We need the chest of a desk robot's torso. Heights are from the collar's lower rim, the rest from the vertical axis.

The torso is 136 mm high and 64 mm deep at its crowned middle. Below 39 mm it tapers to a collar of Ø63, 11 mm high. Side panels meet this part 41 mm either side, where their outside is about 28.5 mm forward. Each has pegs Ø3.6 x 3 mm at 52 and 112 mm high, 24 mm forward, and an M3 x 12 screw between them at 77 mm, its head 46.5 mm out. Two prints can differ by 0.34 mm over the pegs' 60 mm.

Inside the collar is a Ø56 x 11 mm disc with a radial M3 pilot at half height. Two ribs on top of it, 3 mm wide and 4 high, 14 mm either side, end 22.5 mm forward. The neck's deck ends 19.8 mm forward and takes two M3 x 16 screws, 30 mm either side at 131 mm. Leads need the space behind 20 mm. With its neighbours it carries a 25 N push at the head, 240 mm up; 50 a year.

With leads behind and a crowned surface in front, this becomes a slab with a flat back 20 mm from the axis and 12 mm thick at the crown. The flat back is also the face it prints on, chest up, in PETG with a light 10% fill; only the arch of the collar needs support.

Grooves with 0.2 mm of play take the disc's ribs and set the housing square before its collar screw goes in. For the panels' pegs, the lower hole is round, 3.9 mm, and locates. The upper one is an upright slot of 3.9 x 5 mm, which absorbs the 0.34 mm by which two prints may differ. The panels' screws cut 6.5 mm of thread in the slab's edges.

The two deck screws sit with their heads 8 mm in front of the flat back, which leaves about 8 mm of their 16 for the deck. An arched recess 41 mm wide and 57 high, with a tongue in it, is cut into the chest down to 2.5 mm of wall.

The part in build123d (millimetres):

```python
"""Front housing."""

import math
from build123d import *

SLIP, SEAM = 0.2, 0.3
M3_PILOT = 2.5
M3_CLEAR = 3.4
M3_SINK = 6.8
M3_BORE = 7.2
SHORT = 12
DISC_D = 56
KEY_X, KEY_W, KEY_H, KEY_REACH = 14, 3, 4, 22.5  # two keys on the disc, which clock the housings
TORSO_W, TORSO_H, TORSO_CROWN, TORSO_EDGE = 92, 136, 32, 6
COLLAR_D, COLLAR_H, COLLAR_SCREW_Z = 63, 11, 5.5
COLLAR_CREASE = (36, 56)  # the torso's corners run out between these angles
TORSO_ROWS = [(15, 36, 31.8, 24.5, 26.5, 20), (20, 41.5, 32, 30, 28.6, 14), (25, 44.5, 32, 36.5, 28.8, 10),
              (30, 45.6, 32, 42.5, 28.2, 8), (35, 45.9, 32, 45.3, 27.9, 7), (39, TORSO_W / 2, TORSO_CROWN, TORSO_W / 2, 27.8, 6.5)]
PANEL_X, PANEL_Y = 41, 20  # where the side panels meet the housings
TOP_SCREW_X = 30
TOP_SCREW_Y = 28
TOP_SCREW_Z = 131
SIDE_SCREW_Y = 24
SIDE_SCREW_Z = 77
PEG_D, PEG_L, PEG_Z, PEG_SLOT = 3.6, 3, (52, 112), 5  # pegs that carry the side panels on the housings
ARCH_W, ARCH_FOOT, ARCH_TOP, TONGUE_W, TONGUE_TOP, ARCH_FLOOR = 41, 51, 108, 7, 91, 22.5
LOW = (Align.CENTER, Align.CENTER, Align.MIN)
HIGH = (Align.CENTER, Align.CENTER, Align.MAX)
SIDES = (-1, 1)


def seat(point, out):
    """Where a screw's head bears; z points out of the work."""
    return Plane(origin=point, z_dir=out).location


def block(xs, ys, zs, mode=Mode.ADD):
    with Locations((min(xs), min(ys), min(zs))):
        Box(*(abs(b - a) for a, b in (xs, ys, zs)), align=Align.MIN, mode=mode)


def span(width):
    return -width / 2, width / 2


def bore(seats, d, depth, above=0):
    with Locations(*[s * Pos(0, 0, above) for s in seats]):
        Cylinder(d / 2, depth + above, align=HIGH, mode=Mode.SUBTRACT)


def countersink(seats, depth, clear=M3_CLEAR, sink=M3_SINK, above=4):
    with Locations(*seats):
        Cone(clear / 2, sink / 2, (sink - clear) / 2, align=HIGH, mode=Mode.SUBTRACT)
    bore(seats, clear, depth)
    bore(seats, sink, 0, above)


def pilot(seats, screw, d=M3_PILOT):
    bore(seats, d, screw + 1.5)


PROUD = 0.5  # the side screws stand a little out of their countersinks
COLLAR_SEATS = {way: seat((way[0] * COLLAR_D / 2, way[1] * COLLAR_D / 2, COLLAR_SCREW_Z), (*way, 0)) for way in ((0, -1), (0, 1), (-1, 0), (1, 0))}
TOP_SEATS = {y: [seat((s * TOP_SCREW_X, y * TOP_SCREW_Y, TOP_SCREW_Z), (0, y, 0)) for s in SIDES] for y in SIDES}
SIDE_SEATS = {(s, y): seat((s * (TORSO_W / 2 + PROUD), y * SIDE_SCREW_Y, SIDE_SCREW_Z), (s, 0, 0)) for s in SIDES for y in SIDES}
PEG_SEATS = {(s, y): [seat((s * PANEL_X, y * SIDE_SCREW_Y, z), (s, 0, 0)) for z in PEG_Z] for s in SIDES for y in SIDES}


def keys(top, play, mode):
    """Two ribs across the waist's disc, whose ends enter the front and the rear housing."""
    for s in SIDES:
        block([s * KEY_X + v for v in span(KEY_W + 2 * play)], span(2 * (KEY_REACH + play)), (top, top + KEY_H + play), mode)


def torso_section(z, a, b, x, y, corner):
    with BuildSketch(Plane.XY.offset(z)) as section:
        with BuildLine():
            for s in SIDES:
                ThreePointArc((-x, s * y), (0, s * b), (x, s * y))
                Line((s * x, -y), (s * x, y)) if a == x else ThreePointArc((s * x, -y), (s * a, 0), (s * x, y))
        make_face()
        fillet(section.vertices(), corner)
    return section.sketch


def torso_skin():
    """The whole torso: a round collar, a taper lofted from it, and a crowned box with a rounded top."""
    on = lambda degrees: (COLLAR_D / 2 * math.cos(math.radians(degrees)), COLLAR_D / 2 * math.sin(math.radians(degrees)), COLLAR_H)
    first, last = COLLAR_CREASE
    marks = [-first, first, last, 180 - last, 180 - first, 180 + first, 180 + last, 360 - last, 360 - first]
    rings = [[Edge.make_three_point_arc(on(a), on((a + b) / 2), on(b)) for a, b in zip(marks, marks[1:])]]
    sections = [torso_section(*row) for row in TORSO_ROWS]
    for section in sections:
        arcs = sorted(section.edges(), key=lambda e: (math.atan2((e @ 0.5).Y, (e @ 0.5).X) + 0.1) % math.tau)
        ends = [sorted((e @ 0, e @ 1), key=lambda p: (e @ 0.5).cross(p).Z) for e in arcs]
        rings.append([Edge.make_spline([p, e @ 0.5, q]) if e.geom_type == GeomType.LINE else Edge.make_three_point_arc(p, e @ 0.5, q) for e, (p, q) in zip(arcs, ends)])
    with BuildPart() as chest:
        extrude(sections[-1], amount=TORSO_H - TORSO_ROWS[-1][0], dir=(0, 0, 1))
        fillet(chest.edges().group_by(Axis.Z)[-1], TORSO_EDGE)
    with BuildPart() as skin:
        add(Solid.make_loft([Wire(ring) for ring in rings]))
        extrude(Face(Wire(rings[0])), amount=COLLAR_H, dir=(0, 0, -1))
        add(chest.part)
        bore([Pos(0, 0, COLLAR_H)], DISC_D + 2 * SLIP, COLLAR_H)
        Cone(DISC_D / 2 + SLIP + 0.5, DISC_D / 2 + SLIP, 0.5, align=LOW, mode=Mode.SUBTRACT)
    return skin.part


def housing(y):
    """The front (-1) or rear (1) slab between the side panels, with its piece of the collar."""
    with BuildPart() as part:
        add(torso_skin())
        block(span(2 * PANEL_X), (y * PANEL_Y, y * TORSO_W), (-1, TORSO_H + 1), Mode.INTERSECT)
        countersink([COLLAR_SEATS[0, y]], 5)
        countersink(TOP_SEATS[y], TOP_SCREW_Y - PANEL_Y)
        bore(TOP_SEATS[y], M3_BORE, 0, above=5)
        pilot([SIDE_SEATS[s, y] for s in SIDES], SHORT)
        keys(COLLAR_H, SLIP, Mode.SUBTRACT)
        for s in SIDES:  # a hole locates the panel's lower peg; an upright slot only keeps it from turning
            bore(PEG_SEATS[s, y][:1], PEG_D + SEAM, PEG_L + SLIP)
            with BuildSketch(Plane.YZ.offset(s * PANEL_X)) as slot:
                with Locations((y * SIDE_SCREW_Y, PEG_Z[1])):
                    SlotOverall(PEG_SLOT, PEG_D + SEAM, rotation=90)
            extrude(slot.sketch, amount=-s * (PEG_L + SLIP), mode=Mode.SUBTRACT)
    return part.part


with BuildPart() as part:
    add(housing(-1))
    with BuildSketch(Plane.XZ.offset(ARCH_FLOOR)):  # arched recess in the chest
        for width, top, mode in ((ARCH_W, ARCH_TOP, Mode.ADD), (TONGUE_W, TONGUE_TOP, Mode.SUBTRACT)):
            with Locations((0, top - width / 2)):
                Circle(width / 2, mode=mode)
                Rectangle(width, top - width / 2 - ARCH_FOOT, align=(Align.CENTER, Align.MAX), mode=mode)
    extrude(amount=TORSO_CROWN, mode=Mode.SUBTRACT)

result = part.part
```
